This is the floor board of a two-column cabinet, 3,000 a year. Datum: x from the cabinet's middle, y back from its front plane, z down from the floor's upper face.

- Sides: inner faces at x = ±466. At z = 8 they carry bolts for 15 mm cams at y = 53 and 309 (cam centre 34 mm from the side) and 8 mm dowels, 20 mm proud, at y = 85 and 277.
- Front uprights fill the corners beyond x = ±448, to y = 16, with their rear inner edges rounded to 3 mm.
- Divider, 16 thick, stands at x = -56. Dowels enter 10 mm from above at y = 53 and 309; screw pilots are at y = 85 and 277.
- Two rails beneath: dowels enter 10 mm at x = ±208, y = 8 and 343.
- A foot under x = -56, y = 317 to 335, takes the divider's 850 N.
- Load: 150 N spread over each bay.
- Back panel at y = 359. A base board hides the front edge.

The foot carries the divider at the rear and a rail helps at the front, so the board mainly has to span the bays. The wider one is 514 mm, and 150 N bends 16 mm MDF there by about 0.9 mm, so standard decor-faced board is enough. It is sawn to 932 x 359, then routed and edge-bored.

The front corners are notched 18.5 x 16.5 mm, 0.5 mm clear of the uprights, with the 3.5 mm radius that the router leaves.

All cam bores open downwards, out of sight. They are 12.5 deep and leave 3.5 mm under the visible face. The divider's two screws also come from below, countersunk, while its dowels sit in holes 11 deep in the upper face. The rails' dowel holes are equally shallow, so that none breaks through. The front edge stays bare, since the base board covers it.

The part in FreeCAD (millimetres):

```python
"""Bottom. x and y are as in the brief, but z = 0 is at mid-thickness and z runs up: the upper face is z = 8."""

import FreeCAD as App
import Part
from FreeCAD import Vector

HANDS = -1, 1
BOARD, THICK, THIN = 16, 18, 3
WIDTH = 1000
DEPTH = 380
STILE_W, LEFT_BAY = 34, 384
NOTCH_R = 3.5
PLAY = 0.5  # in the notches
NOTCH_W, NOTCH_L = STILE_W - BOARD + PLAY, BOARD + PLAY
OUTER = WIDTH / 2 - THICK
INNER = OUTER - BOARD
OPENING = OUTER - STILE_W
DIVIDER_X = LEFT_BAY + BOARD / 2 - OPENING
REAR = DEPTH - THICK - THIN
REAR_RAIL_Y = REAR - BOARD
RAIL_DOWEL_X = (-208, 208)
CAM_D, CAM_H, CAM_BACK = 15, 12, 34
BOLT_HOLE = 8
DOWEL_D, DOWEL_L, DOWEL_IN = 8, 30, 10
SIDE_CAMS, SIDE_DOWELS = (53, 309), (85, 277)
FOOT_SCREWS, FOOT_DOWELS = (85, 277), (53, 309)  # bottom to divider
CLEAR = 4.5
SINK = 8

UP, DOWN = Vector(0, 0, 1), Vector(0, 0, -1)


def stile_notch(x):
    """The corner of the board that a stile (front upright) stands in; x is the board's end."""
    block = Part.makeBox(2 * NOTCH_W, 2 * NOTCH_L, 2 * BOARD, Vector(x - NOTCH_W, -NOTCH_L, -BOARD))
    uprights = [e for e in block.Edges if e.BoundBox.ZLength > BOARD]
    return block.makeFillet(NOTCH_R, uprights)


def cam_holes(hand):
    """The half of a cam joint that lies in a board's edge; the cams show below."""
    inward = Vector(-hand, 0, 0)
    cams = [
        Part.makeCylinder(CAM_D / 2, CAM_H + 0.5, Vector(hand * (INNER - CAM_BACK), y, -BOARD / 2), UP)
        for y in SIDE_CAMS
    ]
    bolts = [
        Part.makeCylinder(BOLT_HOLE / 2, CAM_BACK - BOLT_HOLE / 2, Vector(hand * INNER, y, 0), inward)
        for y in SIDE_CAMS
    ]
    dowels = [
        Part.makeCylinder(DOWEL_D / 2, DOWEL_L - DOWEL_IN + 0.5, Vector(hand * INNER, y, 0), inward)
        for y in SIDE_DOWELS
    ]
    return cams[0].multiFuse(cams[1:] + bolts + dowels)


part = Part.makeBox(2 * INNER, REAR, BOARD, Vector(-INNER, 0, -BOARD / 2))
for hand in HANDS:
    part = part.cut(stile_notch(hand * INNER)).cut(cam_holes(hand))

top = BOARD / 2
underside = -BOARD / 2

for y in FOOT_DOWELS:
    part = part.cut(Part.makeCylinder(DOWEL_D / 2, DOWEL_IN + 1, Vector(DIVIDER_X, y, top), DOWN))

for y in FOOT_SCREWS:
    foot = Vector(DIVIDER_X, y, underside)
    part = part.cut(Part.makeCylinder(CLEAR / 2, BOARD, foot, UP))
    part = part.cut(Part.makeCone(SINK / 2, 0, SINK / 2, foot, UP))

for x in RAIL_DOWEL_X:
    for y in (BOARD / 2, REAR_RAIL_Y):
        part = part.cut(Part.makeCylinder(DOWEL_D / 2, DOWEL_IN + 1, Vector(x, y, underside), UP))

result = part.removeSplitter()
Part.show(result)
```
